- Job: carry the drive from a servo motor's pinion to the worm shaft of a CNC rotary table, at 3:1. The worm reduces a further 60:1.
- Pinion: 31 teeth, module 1, 20° pressure angle, 62 mm from the worm shaft. Its teeth span 7 to 25 mm from the shaft's shoulder, the datum.
- Play: 0.02 mm for the pair; the pinion uses half.
- Shaft: 27 mm shoulder, then a 21.99 mm seat ending at 23.5 mm. A 6 x 6 x 20 mm key stands 2.5 mm proud. An M20 x 1 nut clamps the gear.
- Room: a 6 mm hexagon key must pass 52 mm from the axis. Fixed screw heads, 45.5 mm from it, end 0.4 mm short of the shoulder's plane.
- Load: 21.6 N m continuous at 667 rpm; 1,400/(60 x 0.61) = 38 N m if a shock meets the turning drive, the worm being 61% efficient.
- Sealed, greased case.
- 60 a year; the shop cannot grind gear teeth or buy dedicated cutters.

Three times the pinion's 31 teeth makes 93, and (31 + 93)/2 = 62 mm suits the shafts. The 95 mm tip diameter leaves 1 mm for the passing hexagon key.

**Strength.** The shock puts 38/0.0465 = 817 N on the teeth. Over a 16 mm face, with a Lewis factor of 0.44, that is 817/(16 x 1 x 0.44) = 116 MPa at the root. The pinion's teeth overlap the face by 1 mm at each end, so small endwise errors cost no contact.

**Making.** A standard module 1 hob cuts the teeth, thinned by 0.01 mm. Nitriding needs no quench, so they distort little and can run unground. The bore is ground afterwards.

**Hub.** It is 38 mm across, leaving 4.9 mm at the keyway's corners. Its 8 mm length carries the rim 8.4 mm clear of the screw heads; a full-width rim would pass them by only 0.4 mm. Overall length is 24 mm, 0.5 mm more than the seat, so the nut clamps the gear and not the shaft.

The part in FreeCAD (millimetres):

```python
"""Driven gear. It stands on its nut face, z = 0; the hub's end, z = 24, bears on the shaft's shoulder."""

import FreeCAD as App
import Part
from FreeCAD import Vector
from math import acos, cos, degrees, dist, pi, radians, sin, tan


def polar(r, angle):
    return r * cos(radians(angle)), r * sin(radians(angle))


PRESSURE_ANGLE = 20
GEAR_MODULE = 1
GEAR_TEETH = 93
GEAR_BACKLASH = 0.01
GEAR_L = 24
GEAR_W = 16
GEAR_BORE = 22
HUB_D = 38
KEY = (6, 6, 20)
KEYWAY = 2.8
Z_AXIS = Vector(0, 0, 1)


def broken(*corners):
    """A turned outline of (r, z); a third number chamfers that corner."""
    points = []
    for k, (r, z, *size) in enumerate(corners):
        if not size:
            points.append((r, z))
            continue
        for near in (corners[k - 1], corners[(k + 1) % len(corners)]):
            share = size[0] / dist((r, z), near[:2])
            points.append((r + share * (near[0] - r), z + share * (near[1] - z)))
    return points


def gear_blank(teeth, width, length, bore, hub):
    tip = GEAR_MODULE * (teeth / 2 + 1)
    return broken((tip, 0, 0.5), (tip, width, 0.5), (hub / 2, width), (hub / 2, length, 0.5), (bore / 2, length, 0.5), (bore / 2, 0, 0.5))


GEAR = gear_blank(GEAR_TEETH, GEAR_W, GEAR_L, GEAR_BORE, HUB_D)


def turned(outline):
    points = [Vector(r, 0, z) for r, z in outline]
    profile = Part.Face(Part.makePolygon(points + points[:1]))
    return profile.revolve(Vector(0, 0, 0), Z_AXIS, 360)


def tooth_gap(teeth, width):
    """One involute gap of a spur gear, half a pitch from the x axis."""
    pitch_r = GEAR_MODULE * teeth / 2
    base_r = pitch_r * cos(radians(PRESSURE_ANGLE))
    root_r, tip_r = pitch_r - 1.25 * GEAR_MODULE, pitch_r + 1.1 * GEAR_MODULE
    start_r = max(base_r, root_r + 0.1 * GEAR_MODULE)

    def involute(r):
        return tan(acos(base_r / r)) - acos(base_r / r)

    def flank(r, side):
        angle = 180 / teeth + side * degrees(pi / 2 / teeth + GEAR_BACKLASH / 2 / pitch_r + involute(max(r, base_r)) - involute(pitch_r))
        return Vector(*polar(r, angle), 0)

    edges = [
        Part.Arc(flank(start_r, -1), flank(pitch_r, -1), flank(tip_r, -1)).toShape(),
        Part.makeLine(flank(tip_r, -1), flank(tip_r, 1)),
        Part.Arc(flank(tip_r, 1), flank(pitch_r, 1), flank(start_r, 1)).toShape(),
        Part.makeLine(flank(start_r, 1), flank(root_r, 1)),
        Part.makeLine(flank(root_r, 1), flank(root_r, -1)),
        Part.makeLine(flank(root_r, -1), flank(start_r, -1)),
    ]
    return Part.Face(Part.Wire(edges)).extrude(Vector(0, 0, width))


def spur_gear(blank, teeth, width):
    gap = tooth_gap(teeth, width)
    gaps = [gap.rotated(Vector(0, 0, 0), Z_AXIS, k * 360 / teeth) for k in range(teeth)]
    # half a pitch round, so that the seam of the blank falls in a gap
    body = turned(blank).rotated(Vector(0, 0, 0), Z_AXIS, 180 / teeth)
    return body.cut(gaps)


gear = spur_gear(GEAR, GEAR_TEETH, GEAR_W)
keyway = Part.makeBox(GEAR_BORE / 2 + KEYWAY, KEY[0], GEAR_L, Vector(0, -KEY[0] / 2, 0))

result = gear.cut(keyway)
Part.show(result)
```
